We need the floor of a small quadcopter's body, 300 a year. Datum: the rotors' centre, x forward, y left.

M3 screws or studs pass through it at these places:
- arm clamps: (±39, ±36) and (0, ±48)
- corner posts: (110, ±32) and (-120, ±32)
- battery plug's cradle: (-81, 26.5) and (-59, 26.5)
- speed controller: a 30.5 square on the datum
- regulator: 25 × 45 about x 87

A video unit that gives off 8 W lies flat on it, with four M2 on a 25.5 square about x -88. The speed controller and the regulator stand 6 mm above it and need air. A cable grommet for an 8 mm hole sits at (0, -35).

At full thrust an arm pulls in the plate's plane with about 240 N at a corner clamp screw. Air is dry, up to 40 °C.

The plate must spread heat and carry the arms' pull, so it is aluminium 5052-H32, 2 mm thick. If one M3 screw took all 240 N, the hole would bear 240 / (3 × 2) = 40 MPa, against a yield near 190.

Everything is flat, so the laser cuts outline, holes and slots in one pass without tooling.

The outline follows its fixings: 73 wide along the body, swelling to about 108 at the clamp screws at y ±48. Corners have a 4 mm radius.

M3 holes are 3.3 and M2 holes 2.3. Under the video unit the sheet stays whole apart from the screw holes, so that it can draw heat away.

Fifteen cooling slots, 20 × 4, lie in three groups at x 0, 45 and 87. They open the floor below and between the speed controller and the regulator, and still leave 3.6 mm of metal to the controller's screw holes.

CAD program (CadQuery, mm):

```python
"""Bottom plate."""

import cadquery as cq

CLEAR = {1.6: 1.9, 2: 2.3, 2.5: 2.8, 3: 3.3}  # clearance holes
PLATE_T = 2
BODY_FRONT = 115
ROOT_X = 54
FRONT_POSTS, REAR_POSTS = [(110, 32), (110, -32)], [(-120, 32), (-120, -32)]
ROOT_POINTS = [(39, 36), (0, 48), (-39, 36)]
ROOT_SCREWS = ROOT_POINTS + [(-x, -y) for x, y in ROOT_POINTS]
BOTTOM_PLAN = [(BODY_FRONT, 36.5), (ROOT_X, 36.5), (44, 41), (0, 54), (-44, 41), (-ROOT_X, 36.5), (-124.5, 36.5)]
WINDOW_X = -70
CRADLE_SCREWS = [(WINDOW_X + x, 26.5) for x in (-11, 11)]  # hold the plug's cradle on the bottom plate
BELLY_LEAD = (0, -35)
STACK_PITCH = 30.5
REGULATOR_X = 87
REGULATOR_PITCH = (25, 45)
VIDEO_X = -88
VIDEO_PITCH = 25.5


def grid(dx, dy, x=0):
    return [(x + i * dx / 2, j * dy / 2) for i in (1, -1) for j in (1, -1)]


def both_sides(half):
    return half + [(x, -y) for x, y in reversed(half)]


plate = (
    cq.Workplane("XY")
    .polyline(both_sides(BOTTOM_PLAN))
    .close()
    .extrude(PLATE_T)
    .edges("|Z")
    .fillet(4)
)
plate = (
    plate.faces(">Z")
    .workplane(origin=(0, 0, PLATE_T))
    .pushPoints(FRONT_POSTS + REAR_POSTS + ROOT_SCREWS + CRADLE_SCREWS + grid(STACK_PITCH, STACK_PITCH) + grid(*REGULATOR_PITCH, REGULATOR_X))
    .hole(CLEAR[3])
    .pushPoints(grid(VIDEO_PITCH, VIDEO_PITCH, VIDEO_X))
    .hole(CLEAR[2])
    .pushPoints([BELLY_LEAD])
    .hole(8)
    # cooling slots
    .pushPoints([(x, y) for x in (0, 45, REGULATOR_X) for y in (-16, -8, 0, 8, 16)])
    .slot2D(20, 4)
    .cutThruAll()
)

result = plate
```
